Design the lower half of the case of a 2 kg infusion pump that stands on a shelf, hangs on a pole or slides onto the roof of another pump. From the middle of the front wall at shelf level (x right, y back, z up), it meets the upper shell at z = 53, 220 mm wide and back to y = 146, where it squeezes a 1.5 mm sponge cord to 1 mm; five screws go up into bosses at (x, y) = (-87, 20), (93, 20), (-93, 130), (93, 130) and (5, 106), ending at z = 83.5. It carries the pumping unit at x = 41 ± 33, y = 33 ± 17, z = 28, a line clamp at x = -54 ± 14, y = 28 and 77, z = 33, and a 44 x 29.5 x 52.5 mm battery behind the pole bracket at x = 45, of whose four screws the upper two each pull about 30 N. The roof below has lips from x = 97.5 to 102.3 on both sides. A separate front wall closes the tub; three screws at x = -73, 20 and 62, y = 11 hold it together with the hinges of the fold-down door. The left wall shares with the upper shell a window, y = 48 to 89, for the button that releases the stacking catch. The right wall carries a second line clamp on screws at y = 17, z = 21 and y = 16, z = 47. The rear wall takes the mains inlet at x = -38 and a socket at x = -78, both at z = 31. Spills must drain, also when the pump hangs 5 degrees nose-up. Mains parts sit inside; 30,000 are needed yearly.

Mains parts call for a flame-retardant plastic, and the volume pays for a mould with slides: PC-ABS V0, with 2.5 mm walls and 0.5 to 1 degree of draft on ribs and posts.

The case posts are hollow from below, 12 mm outside and 9 mm inside at the floor, so short screws reach the upper bosses without thick lumps of plastic. The battery gets a pocket that opens through the rear wall. A slot behind that wall takes a steel plate for the bracket's screws, and two 2.2 mm gussets brace it.

Four toes, 16 mm long and 2.4 to 2.6 mm thick, reach 4.3 mm under the lips of the pump below. A 1 mm tongue presses the cord.

Ten slots of 2 x 9 mm drain the floor. Five lie along the rear wall, where liquid collects when the pump hangs nose-up. A 6 mm dam keeps liquid from the front away from the mains supply.

The model, in FreeCAD:

```python
"""Bottom housing."""

import math

import FreeCAD as App
import Part
from FreeCAD import Vector

HALF = 110
SEAM = 53
BACK = 146
CORNER = 6
WALL, DRAFT, FLOOR = 2.5, 1, 8
DECK = FLOOR + WALL
LOWER_SIDE = [(105.6, -5), (105.6, 16, 10), (109.3, 27, 40), (110.27, 63)]
EDGE_Z = (46, 64.5)
RAIL_X, TOE_X, TOE_Z, TOE_Y, FOOT_Y, FOOT_TONGUE = 103.2, 98, 3.5, ((23.5, 39.5), (114.5, 130.5)), (17, 108), 10  # toes
STACK_LEAD = 8.4  # a stacked pump stands so far forward, so that its door clears the roof below
POSTS, POST_TOP = [(-87, 20), (93, 20), (-93, 130), (93, 130), (5, 106)], 83.5
BUTTON_Y, BUTTON_Z = (48, 89), (43.7, 64.2)
CATCH_X = -99.8
CATCH_T = 3
CATCH_SPRING = (68.5, 46)
CATCH_HEEL = 24.5
TROUGH_Y, DAM_Y, DAM_H, DRAIN = (25, 95.5), (90.6, 92.1), 6, (2, 9)  # a dam stands before the supply
DRAINS = [(-54, 24), (41, 14)]  # what leaks past catch, button or clamp runs out through the floor
DRAINS += [(x, y - DRAIN[1] / 2) for y, row in ((TROUGH_Y[1] - 1.2, (-90,)), (DAM_Y[0] - 0.1, (-61, 14)), (BACK - 3.3, (-78, 0, 14, 76, 86)))
           for x in row]  # on a pole it runs aft: these end at the trough's end, at the dam, and at the rear wall in each bay
REAR = App.Placement(Vector(0, BACK, SEAM), App.Rotation(Vector(1, 0, 0), -DRAFT)) * App.Placement(Vector(0, 0, -22), App.Rotation())  # the middle of the rear wall
SUPPLY_X = -38
SOCKET_X = -78
POLE_X = 45
INLET_SCREWS = 40
BATTERY, BATTERY_Z, BATTERY_END, FOAM = (44, 29.5, 52.5), 26.8, 145.3, 2.2  # six sleeved IEC R6 cells, in a pocket behind the pole clamp
CORD_START = 6
PILOT = 2.4
CLEAR = 3.2
LINE_Y, LINE_Z, CHANNEL = 1.1, 30.5, 4.6
PUMP_X, CAM_Y = 41, 33
PUMP_SCREWS = [(x, y) for x in (-33, 33) for y in (-17, 17)]
CLAMP_X = -54
SHELF = 33
CLAMP_SENSOR_Y = 28
ACTUATOR_Y = 77
EARS = 14
CLAMP_SCREWS = [(CLAMP_X + s * EARS, y) for y in (CLAMP_SENSOR_Y, ACTUATOR_Y) for s in (-1, 1)]
HINGE_Y, HINGE_Z, HINGE_X, HINGE_W, HINGE_SCREW = -7, 15, (-73, 20, 62), 12, 11
HINGE_T = 1.5
CURL = 1.6
DOOR_LOW = 9.6
DOOR_SWING = 93
OPEN = App.Placement(Vector(0, HINGE_Y, HINGE_Z), App.Rotation(Vector(1, 0, 0), DOOR_SWING)) * App.Placement(Vector(0, -HINGE_Y, -HINGE_Z), App.Rotation())
COVER_X = (110.3, 119.5)
BLADE_X = 113.5
BLADE_T = 1.5
ANVIL = 28.5
COVER_SCREWS = [(17, 21), (16, 47)]  # the blade turns on the first
COVER = [(-10, 12, 5), (28, 12, 10), (28, 62, 10), (-5, 62, 2), (-10, 37.5, 1), (5.5, 37.5, 5), (5.5, ANVIL, 1), (-3, ANVIL, 2), (-10, 26.8, 1)]
FIXING_T = 4
POLE_SCREWS = [(x, z) for x in (-31, 31) for z in (-13, 13)]
SPRINGS = {"button": (0.6, 5.5, 6, 17, 12)}


def point(axis, along, u, v):
    """A point so far along the axis. Its (u, v) are (y, z), (x, z) or (x, y)."""
    return {"x": Vector(along, u, v), "y": Vector(u, along, v), "z": Vector(u, v, along)}[axis]


def outline(axis, along, corners):
    """A closed wire through corners (u, v) or (u, v, radius), square to the axis."""
    points = [point(axis, along, c[0], c[1]) for c in corners]
    count = len(points)
    stops = []
    for i, c in enumerate(corners):
        p = points[i]
        r = c[2] if len(c) > 2 else 0
        if r:
            a = (points[i - 1] - p).normalize()
            b = (points[(i + 1) % count] - p).normalize()
            half = a.getAngle(b) / 2
            middle = (a + b).normalize()
            reach = r / math.tan(half)
            stops.append((p + a * reach, p + middle * (r / math.sin(half) - r), p + b * reach))
        else:
            stops.append((p,))
    edges = []
    for i, stop in enumerate(stops):
        if len(stop) == 3:
            edges.append(Part.Arc(*stop).toShape())
        edges.append(Part.LineSegment(stop[-1], stops[(i + 1) % count][0]).toShape())
    return Part.Wire(edges)


def shrunk(corners, d):
    """Counterclockwise corners with every side moved inwards by d."""
    points = [Vector(c[0], c[1], 0) for c in corners]
    moved = []
    for i, c in enumerate(corners):
        a = (points[i] - points[i - 1]).normalize()
        b = (points[(i + 1) % len(points)] - points[i]).normalize()
        turn = a.cross(b).z
        p = points[i] + (b - a) * (d / turn)
        r = c[2] if len(c) > 2 else 0
        moved.append((p.x, p.y, r - math.copysign(d, turn) if r else 0))  # hollow corners widen
    return moved


def rect(u, v, r=0):
    return [(u[0], v[0], r), (u[1], v[0], r), (u[1], v[1], r), (u[0], v[1], r)]


def span(middle, size):
    return middle - size / 2, middle + size / 2


def both(side):
    """A right half outline and its mirror image."""
    return side + [(-x, *rest) for x, *rest in reversed(side)]


def slab(axis, start, end, corners, taper=DRAFT, inset=0):
    """An outline drawn square to the axis at start and extruded to end, narrowing by the taper."""
    if inset:
        corners = shrunk(corners, inset)
    base = outline(axis, start, corners)
    if not taper:
        return Part.Face(base).extrude(point(axis, end - start, 0, 0))
    top = outline(axis, end, shrunk(corners, abs(end - start) * math.tan(math.radians(taper))))
    return Part.makeLoft([base, top], True, True)


def block(axis, start, end, u, v, r=0, taper=DRAFT):
    return slab(axis, start, end, rect(sorted(u), sorted(v), r), taper)


def peg(axis, start, end, at, d, taper=DRAFT):
    height = abs(end - start)
    foot, direction = point(axis, start, *at), point(axis, end - start, 0, 0)
    if not taper:
        return Part.makeCylinder(d / 2, height, foot, direction)
    return Part.makeCone(d / 2, d / 2 - height * math.tan(math.radians(taper)), height, foot, direction)


def bore(axis, start, end, at, d):
    return peg(axis, start, end, at, d, 0)


def on_rear(part):
    """A part drawn about the origin, set on the middle of the rear wall."""
    part.Placement = REAR * part.Placement
    return part


def channel(x0, x1, width=CHANNEL + 0.6):
    """The groove that takes the 4.1 mm line."""
    floor = LINE_Y + CHANNEL / 2
    return slab("x", x0, x1, [(-5, LINE_Z - width / 2), (floor, LINE_Z - CHANNEL / 2, 2.2), (floor, LINE_Z + CHANNEL / 2, 2.2), (-5, LINE_Z + width / 2)], 0)


def cheeks(x0, x1):
    """The rounded cheeks above and below the line where it leaves on the left."""
    return [slab("x", x0, x1, [(1, LINE_Z + s * 2.4), (-2, LINE_Z + s * 2.6, 1.2), (-2, LINE_Z + s * 7.5, 2), (1, LINE_Z + s * 12)], 0) for s in (-1, 1)]


def button_window():
    (y0, y1), (z0, z1), play = BUTTON_Y, BUTTON_Z, 0.25
    return slab("x", -112, -104, [(y0 - play, z0 - play, 2.2), (y1 + play, z0 - play, 2.2), (y1 + 0.4, SEAM), (y1 + play, z1 + 0.6, 2.2), (y0 - play, z1 + 0.6, 2.2), (y0 - 0.4, SEAM)], 0)


def lower_body(inset):
    body = slab("y", -30, BACK + 10, both(LOWER_SIDE), 0, inset)
    body = body.cut(on_rear(block("y", -inset, 30, (-120, 120), (-60, 60), taper=0)))
    edges = [e for e in body.Edges if e.BoundBox.YMin > BACK - 10 and abs(e.CenterOfMass.x) > 50]
    body = body.makeFillet(CORNER - inset, edges)
    return body.common(block("z", FLOOR + inset if inset else 1, 80, (-130, 130), (-50, 180), taper=0))


def battery_pocket():
    width, height, length = BATTERY
    return block("y", BACK + 1, BATTERY_END - length - FOAM, span(POLE_X, width + 2.6), span(BATTERY_Z, height + 2.6), 2, 0.7)


def toe_rooms():
    """The room over the front and the rear toes, where the lips of the pump below run."""
    return [block("y", start, end, (s * (TOE_X - 0.5), s * (RAIL_X + 0.55)), (TOE_Z - 0.3, FLOOR + 0.45), taper=0.5)
            for start, end in ((-3, TOE_Y[0][1]), (BACK + 2, TOE_Y[1][0])) for s in (-1, 1)]


def drip_edge():
    """The roof-shaped ledge over the inlet, made of two mirrored halves."""
    half = slab("y", BACK - 1.5, BACK + 8, [(-25, 43), (5, 47.8), (5, 50.1), (-25, 45.3)])
    half = half.common(block("y", BACK - 5, BACK + 12, (-40, 0), (30, 60), taper=0))
    return half.fuse(half.mirror(Vector(0, 0, 0), Vector(1, 0, 0))).translated(Vector(SUPPLY_X, 0, 0))


def make_bottom_housing():
    outer, skin, inner = lower_body(0), lower_body(1), lower_body(WALL)

    stop = opened(0, HINGE_Y + FLOOR - HINGE_Z, DOOR_LOW).y  # the open door rests against the floor's front edge
    tub = outer.cut(slab("x", -120, 120, [(-40, 0), (STACK_LEAD, 0), (STACK_LEAD, FLOOR - 2), (0, FLOOR - 2), (0, FLOOR - 1), (stop, FLOOR), (stop, DECK), (0, DECK), (0, 70), (-40, 70)], 0))
    lips = [*cheeks(-112, -100), slab("x", -112, -100, [(1, 42), (-2.9, EDGE_Z[0] - 1), (-2.9, SEAM), (1, SEAM)], 0)]
    tub = tub.fuse([part.common(outer) for part in lips])
    tub = tub.fuse(slab("x", 104, COVER_X[0], [(0.1, 12), *COVER[1:3], (0.1, 62)]).cut(block("x", 112, 104, (2.2, 25.8), (14.2, 60), 7.8)))  # rim for the second clamp
    tub = tub.fuse([peg("x", 105.5, BLADE_X - 0.2, at, 9) for at in COVER_SCREWS] + [bore("x", 108, BLADE_X + BLADE_T + 0.2, at, 6) for at in COVER_SCREWS])
    tub = tub.fuse([block("x", s * 105, s * 106.8, (56, 68), (1, 11), 2, 10) for s in (-1, 1)])
    tub = tub.common(block("z", 0, SEAM, (-130, 130), (-50, 180), taper=0))
    tub = tub.fuse(block("z", SEAM, SEAM + 2, span(0, 2 * HALF - 2.8), (-10, BACK - 1.4), CORNER - 1.4, 0))  # the tongue that presses the gasket
    tub = tub.cut([
        inner.common(block("z", 0, SEAM, (-120, 120), (-40, 160), taper=0)),
        block("z", SEAM, SEAM + 3, span(0, 2 * HALF - 4.8), (-20, BACK - 2.4), CORNER - 2.4, 0),
        block("z", SEAM, SEAM + 3, (-120, 120), (-20, CORD_START), taper=0),
    ])
    tub = tub.cut(block("z", 0, FLOOR, span(0, 2 * RAIL_X + 0.2), (-40, 160)))
    tub = tub.cut([channel(-112, -100), channel(100, 112)])
    for s in (-1, 1):
        tub = tub.fuse([block("z", TOE_Z + 0.3, 1, (s * TOE_X, s * 104), y, taper=0) for y in TOE_Y])  # toes that slide into the grooves of the pump below
        tub = tub.cut([block("x", s * 108, s * 102, span(y, FOOT_TONGUE), (TOE_Z, FLOOR), taper=0) for y in FOOT_Y])
    tub = tub.cut(toe_rooms())

    seat = CATCH_X + CATCH_T + SPRINGS["button"][4]  # a trough round the catch, with a cradle for its spring
    tub = tub.fuse([
        block("z", DECK, SEAM, (seat - 0.31, seat + 1.9), TROUGH_Y, taper=0.5),
        *[block("z", DECK, SEAM, (-110, seat + 1.5), span(y, 2.2), taper=0.5).common(skin) for y in TROUGH_Y],
    ])
    tub = tub.fuse([block("z", DECK, CATCH_SPRING[1] + up, (seat - 3, seat + 1), span(CATCH_SPRING[0] + y, 2), taper=0.5) for y, up in ((-3.7, 3), (0, -2.9), (3.7, 3))])

    tub = tub.fuse([peg("z", DECK, POST_TOP, at, 12) for at in POSTS])
    tub = tub.cut([peg("z", FLOOR, POST_TOP - WALL, at, 9) for at in POSTS] + [bore("z", POST_TOP - 3, POST_TOP, at, CLEAR) for at in POSTS])
    pump_screws = [(PUMP_X + x, CAM_Y + y) for x, y in PUMP_SCREWS]
    tub = tub.fuse([peg("z", DECK, LINE_Z - WALL, at, 7.7) for at in pump_screws])
    tub = tub.cut([peg("z", LINE_Z - WALL, DECK, at, 2.9, 0.5) for at in pump_screws])
    tub = tub.fuse([peg("z", DECK, SHELF, at, 6.8) for at in CLAMP_SCREWS])
    tub = tub.cut([peg("z", start, end, at, d, 0.5) for at in CLAMP_SCREWS for start, end, d in ((SHELF, SHELF - 8, PILOT), (FLOOR, SHELF - 10, 3.4))])
    for x in HINGE_X:
        tub = tub.fuse(block("z", DECK, HINGE_Z - CURL - HINGE_T, span(x, HINGE_W), (0.5, HINGE_SCREW + 6), 1, 0))
        tub = tub.cut([bore("z", FLOOR, DECK - 0.05, (x, HINGE_SCREW), 7), bore("z", FLOOR, HINGE_Z, (x, HINGE_SCREW), CLEAR)])

    tub = tub.fuse(block("z", DECK, BATTERY_Z + BATTERY[1] / 2 + 3.4, span(POLE_X, BATTERY[0] + 7.6), (BATTERY_END - BATTERY[2] - FOAM - 2.7, BACK + 9), 3).common(skin))
    gusset = slab("x", -110, 110, [(110, DECK), (BACK, DECK), (BACK, SEAM - 2), (BACK - 12, SEAM - 2)], 0).common(skin)  # braces the pole clamp
    tub = tub.fuse([gusset.common(block("z", DECK, SEAM, span(POLE_X + s * 37.7, 2.2), (90, 150), taper=0.5)) for s in (-1, 1)])
    slot = block("z", SEAM, DECK, span(POLE_X, 70), (BACK - WALL - FIXING_T - 1.4, BACK), taper=0.5).common(inner)  # for the fixing plate
    slot = slot.cut(block("z", 0, BATTERY_Z, span(POLE_X, BATTERY[0] + 2), (0, BACK), taper=0))
    tub = tub.cut([battery_pocket(), slot, block("y", 95, 85, span(POLE_X, 9), span(BATTERY_Z + 10.5, 6), 2)])
    tub = tub.fuse(drip_edge())  # sheds drips beside the inlet

    for y in (BUTTON_Y[0] - 1.2, BUTTON_Y[1] + 1.2):  # ribs that guide the button and stop the catch
        tub = tub.fuse(block("z", DECK, SEAM, (-110, CATCH_X + 0.31), span(y, 2), taper=0.5).common(skin))
    for y in (BUTTON_Y[0] + 6, BUTTON_Y[1] - 6):  # notched ribs for its heel
        tub = tub.fuse(block("z", DECK, CATCH_HEEL + 3.5, (-110, CATCH_X + 6), span(y, 2), taper=0.5).common(skin))
        tub = tub.cut(block("z", CATCH_HEEL + 4, CATCH_HEEL - 0.3, (CATCH_X - 0.3, CATCH_X + CATCH_T + 0.45), span(y, 3)))
    tub = tub.fuse(block("z", DECK, DECK + DAM_H, (seat + 1, POLE_X - BATTERY[0] / 2 - 2), DAM_Y, taper=0.5))  # from the trough to the battery's pocket
    tub = tub.cut([block("z", DECK, FLOOR, span(x, DRAIN[0]), span(y, DRAIN[1]), 0.8) for x, y in DRAINS])
    tub = tub.cut([button_window(), block("z", SEAM, SEAM + 3, (-112, -104), (BUTTON_Y[0] - 3, BUTTON_Y[1] + 3), taper=0)])
    tub = tub.cut([bore("x", 120, 108.3, at, PILOT) for at in COVER_SCREWS])

    holes = [((POLE_X + x, z), 4.4) for x, z in POLE_SCREWS] + [((SUPPLY_X + s * INLET_SCREWS / 2, 0), CLEAR) for s in (-1, 1)] + [((SOCKET_X, 0), 8.2)]
    inlet = block("y", 1, -WALL - 0.5, span(SUPPLY_X, 30.4), span(0, 22.4), 2, 0)
    return tub.cut([on_rear(bore("y", 1, -WALL - 0.5, at, d)) for at, d in holes] + [on_rear(inlet)]).removeSplitter()


def opened(x, y, z):
    """Where a point of the shut door lies when it is open."""
    return OPEN.multVec(Vector(x, y, z))


result = make_bottom_housing()
Part.show(result)
```
